Please design the shaft that takes a wrist motor's torque to a small bevel gear: 15 N m peak, up to 5,660 rpm. All positions run forward from the motor's mounting face.

- Motor: a splined socket, 13 teeth of module 1, reaching back 24.5 mm. The motor pulls straight off.
- Shaft seal 17 x 28 x 7, from 24 to 31 mm, oil in front of it. It is fitted last, over the motor end.
- A turning tube of 20 mm bore surrounds the shaft from 40 to 392 mm.
- Ball bearing 12 x 28 x 8, from 403 to 411 mm, then a 5 mm spacer.
- Bevel gear with its shim, from 416 to 428 mm, bore 12, keyway 4 wide. It must go on by hand, so that the shim can be changed.

Yearly need: 1,500.

Whirling sets the thickness. A 17 mm bar on a span of about 420 mm whirls near 11,600 rpm, twice its speed, and still leaves 1.5 mm inside the tube. It is 42CrMo4 bright bar, turned at both ends.

The spline is 15 mm over its tips, so the seal passes over it. The lip then climbs a 3 mm cone from 15.4 to 16.9 mm, onto a hardened and ground track. Without the cone it would catch on the step.

Behind the spline the hob needs a neck of 10.4 mm: 15 N m gives 68 MPa there. The gear's seat is weaker, since its keyseat is 2.5 mm deep and the M5 thread runs under it. Counted as a 9.5 mm bar with a 5 mm hole, it stands at 97 MPa, which 42CrMo4 still bears easily.

At the front the shaft steps down to 12.01 mm for the bearing, which seats against the shoulder at 403. The gear's seat is 11.99 mm, for a push fit by hand. A key drives the gear, and an M5 thread in the shaft's end takes the screw that clamps it.

CAD program (build123d, mm):

```python
"""Centre shaft. z runs forward from a plane 6 mm in front of the motor's mounting face."""

import math
from dataclasses import dataclass
from build123d import *

def on_x(x, y=0, z=0, way=1):
    """A face that looks along x (way 1) or against it (way -1); on_z likewise."""
    return Plane((x, y, z), x_dir=(0, 0, 1), z_dir=(way, 0, 0))


def on_z(z, x=0, y=0, way=1):
    return Plane((x, y, z), x_dir=(1, 0, 0), z_dir=(0, 0, way))


def polar(radius, angle):
    return radius * math.cos(math.radians(angle)), radius * math.sin(math.radians(angle))


DRILL_POINT = 140


@dataclass(frozen=True, eq=False)
class Holes:
    """Like holes that go into a face. kind: "clear", "flat", "tapped" or "reamed"; fine: the pitch of a fine thread."""
    face: Plane
    spots: tuple
    d: float
    depth: float
    kind: str = "clear"
    through: bool = True
    fine: float = 0
    point: float = DRILL_POINT

    @property
    def pitch(self):
        return self.fine or PITCH[self.d]

    @property
    def core(self):
        """The drill before the tap or the reamer."""
        if self.kind == "reamed":
            return round(self.d, 1) - (0.2 if self.d < 13 else 0.5)
        return self.d - self.fine if self.fine else TAP_DRILL[self.d]

    def seats(self, lift=0):
        return [self.face.location * Pos(x, y, lift) for x, y in self.spots]


def tapped(face, spots, d, depth, through=False, fine=0):
    return Holes(face, spots, d, depth, "tapped", through, fine)


CENTRE = ((0, 0),)
PITCH = {3: 0.5, 4: 0.7, 5: 0.8, 6: 1, 8: 1.25, 10: 1.5, 12: 1.75, 16: 2, 20: 2.5, 24: 3}  # ISO 261 coarse
TAP_DRILL = {3: 2.5, 4: 3.3, 5: 4.2, 6: 5, 8: 6.8, 10: 8.5, 12: 10.2, 16: 14, 20: 17.5, 24: 21}
ARM_LENGTH = 1200
BACKLASH = 0.04
SPLINE_MODULE, SPLINE_PLAY, SPLINE_LENGTH = 1, 0.04, 24  # close sliding fit, greased
SMALL_SPLINE = 13
ARM_FRONT = 763
BEARINGS = {"6001": (12, 28, 8), "6002": (15, 32, 9), "6005": (25, 47, 12), "6008": (40, 68, 15), "6809": (45, 58, 7), "6812": (60, 78, 10), "6904": (20, 37, 9),
            "6206": (30, 62, 16), "6304": (20, 52, 15), "NKIA5903": (17, 30, 18), "3204": (20, 47, 20.6), "NNF5007": (35, 62, 36), "NNF5010": (50, 80, 40)}
SEAT = 0.01  # a journal is this much over its bearing's bore (k5), and a seat under its outside (N7)
WRIST_SPIGOT = 6
PINION_SEAL = (18, 25)
SEAL_BORE, SEAL_TRACK, TRACK_START, TRACK_CONE = 17, 16.9, 8, (0.75, 3)
HOB_RUN_OUT = 11
WRIST_CENTRE = ARM_LENGTH - ARM_FRONT  # the gear cone's apex, from z = 0
CENTRE_SHAFT_SHOULDER = 40
PUSH_FIT = 0.01


@dataclass(frozen=True)
class Mitre:
    """A mitre gear's seat; z runs from the cone's apex. The gear is pushed on by hand over a key, and a screw in the shaft's end clamps it against its shim."""
    teeth: int
    bore: float
    face: float
    back: float
    key: tuple  # DIN 6885 B: width, length, depth in the shaft and in the hub
    screw: int
    washer: tuple  # bore, diameter and thickness

    @property
    def seat(self):
        return self.bore - PUSH_FIT

    @property
    def nose(self):
        """The shaft ends short of the gear's face."""
        return self.face + 0.5

    @property
    def key_end(self):
        """The floor of the keyseat at the key's inner end; the washer shuts the key in."""
        return on_x(self.bore / 2 - self.key[2], z=self.face + 0.2 + self.key[1])

    def thread(self, apex=Location()):
        return tapped(Plane(apex * on_z(self.nose, way=-1).location), CENTRE, self.screw, 2 * self.screw + 2)


A6_MITRE = Mitre(teeth=18, bore=12, face=15, back=27, key=(4, 10, 2.5, 1.8), screw=5, washer=(5.3, 15, 2))  # at 15 N m the key bears on the gear with 167 MPa
FLIP = Rot(180, 0, 0)
CENTRE_APEX = Pos(0, 0, WRIST_CENTRE) * FLIP


def turned(*profile, at=Plane.XY, rounds=None):
    """A body of revolution about the z of at, from its (radius, z) corners; rounds: {corner number: radius}."""
    with BuildPart() as part:
        with BuildSketch(Plane.XZ) as sketch:
            Polygon(*profile, align=None)
            for k, radius in (rounds or {}).items():
                fillet(sketch.vertices().sort_by_distance((*profile[k], 0))[0], radius)
        revolve(axis=Axis.Z)
    return part.part if at == Plane.XY else at * part.part


def outline(*points, radius=0):
    """A polygon with rounded corners."""
    area = sum(a[0] * b[1] - a[1] * b[0] for a, b in zip(points, points[1:] + points[:1]))
    with BuildSketch() as sketch:
        Polygon(*(points if area > 0 else points[::-1]), align=None)
        if radius:
            fillet(sketch.vertices(), radius)
    return sketch.sketch


def drill(*sets):
    """Cuts sets of holes. A blind one ends in the drill's point, and a blind thread's drill goes three pitches further."""
    tools = []
    for holes in sets:
        r, depth = holes.d / 2, holes.depth
        profile = [(0, 0), (r, 0), (r, -depth)]
        if holes.kind in ("tapped", "reamed") and not holes.through:
            r = holes.core / 2
            profile.append((r, -depth))
            if holes.kind == "tapped":
                depth += 3 * holes.pitch
                profile.append((r, -depth))
        point = 0 if holes.through else r / math.tan(math.radians(holes.point / 2))
        tool = turned(*profile, (0, -depth - point))
        tools += [seat * tool for seat in holes.seats()]
    add(tools, mode=Mode.SUBTRACT)


def flank(module, teeth, backlash, pressure=20, steps=4, dedendum=1.25):
    """One side of an involute tooth from root to tip, as (radius, radians from the tooth's middle)."""
    pitch, angle = module * teeth / 2, math.radians(pressure)
    base, root, tip = pitch * math.cos(angle), pitch - dedendum * module, pitch + module
    middle = (math.pi * module / 2 - backlash) / (2 * pitch) + math.tan(angle) - angle
    radii = [max(base, root) + (tip - max(base, root)) * k / steps for k in range(steps + 1)]
    side = [(r, middle - math.tan(math.acos(base / r)) + math.acos(base / r)) for r in radii]
    return [(root, middle)] * (root < base - 0.05) + side


def gear_points(module, teeth, backlash, pressure=20, steps=3, dedendum=1.25):
    side = flank(module, teeth, backlash, pressure, steps, dedendum)
    tooth = [(r, -a) for r, a in side] + side[::-1]
    return [polar(r, math.degrees(a) + 360 * k / teeth) for k in range(teeth) for r, a in tooth]


def spline(teeth, socket=False):
    """Involute spline; the socket has play all round, and its tips clear the fillets at the shaft's roots."""
    grow, backlash, dedendum = (1 + SPLINE_PLAY / teeth, 0, 0.9) if socket else (1, BACKLASH / 2, 1.25)
    return outline(*[(x * grow, y * grow) for x, y in gear_points(SPLINE_MODULE, teeth, backlash, steps=4, dedendum=dedendum)])


def root_d(teeth):
    """The neck behind a spline, into which the hob runs out."""
    return SPLINE_MODULE * (teeth - 2.5) - 0.1


def tip_d(teeth):
    return SPLINE_MODULE * (teeth + 2)


def stepped(start, *steps, hole=0, edge=0.5):
    """Profile of a shaft from z = start through (diameter, end) steps, chamfered at both ends."""
    points, z = [], start
    for d, end in steps:
        points += [(d / 2, z), (d / 2, end)]
        z = end
    (r0, _), (r1, _) = points[0], points[-1]
    return [(hole / 2, start), (r0 - edge, start), (r0, start + edge), *points[1:-1], (r1, z - edge), (r1 - edge, z), (hole / 2, z)]


def led_in(profile, corner, drop, length):
    """A shaft's profile with a cone for a seal's lip at the corner of a shoulder; length is negative where the shaft steps down."""
    k, (r, z) = profile.index(corner), corner
    return profile[:k] + [(r - drop, z), (r, z + length)][::1 if length > 0 else -1] + profile[k + 1:]


def hob(teeth, start, length):
    with BuildPart() as gaps:
        with BuildSketch(Plane.XY.offset(start)):
            Circle(tip_d(teeth))
            add(spline(teeth), mode=Mode.SUBTRACT)
        extrude(amount=length)
    add(gaps.part, mode=Mode.SUBTRACT)


def mitre_seat(m, apex=Location()):
    """Cuts the keyseat and the thread into a shaft's end."""
    width, _, depth, _ = m.key
    with BuildPart() as keyseat:
        with BuildSketch(m.key_end):
            SlotCenterPoint((-m.back / 2, 0), (0, 0), width)
        extrude(amount=2 * depth)
    add(apex * keyseat.part, mode=Mode.SUBTRACT)
    drill(m.thread(apex))


def centre_shaft_profile():
    profile = stepped(-WRIST_SPIGOT - SPLINE_LENGTH, (tip_d(SMALL_SPLINE), -WRIST_SPIGOT), (root_d(SMALL_SPLINE), HOB_RUN_OUT - WRIST_SPIGOT), (tip_d(SMALL_SPLINE), TRACK_START), (SEAL_TRACK, PINION_SEAL[1] + 6),
                      (SEAL_BORE, WRIST_CENTRE - CENTRE_SHAFT_SHOULDER), (BEARINGS["6001"][0] + SEAT, WRIST_CENTRE - A6_MITRE.back), (A6_MITRE.seat, WRIST_CENTRE - A6_MITRE.nose))
    return led_in(profile, (SEAL_TRACK / 2, TRACK_START), *TRACK_CONE)


with BuildPart() as part:
    add(turned(*centre_shaft_profile()))
    hob(SMALL_SPLINE, -WRIST_SPIGOT - SPLINE_LENGTH, SPLINE_LENGTH)
    mitre_seat(A6_MITRE, CENTRE_APEX)

result = part.part
```
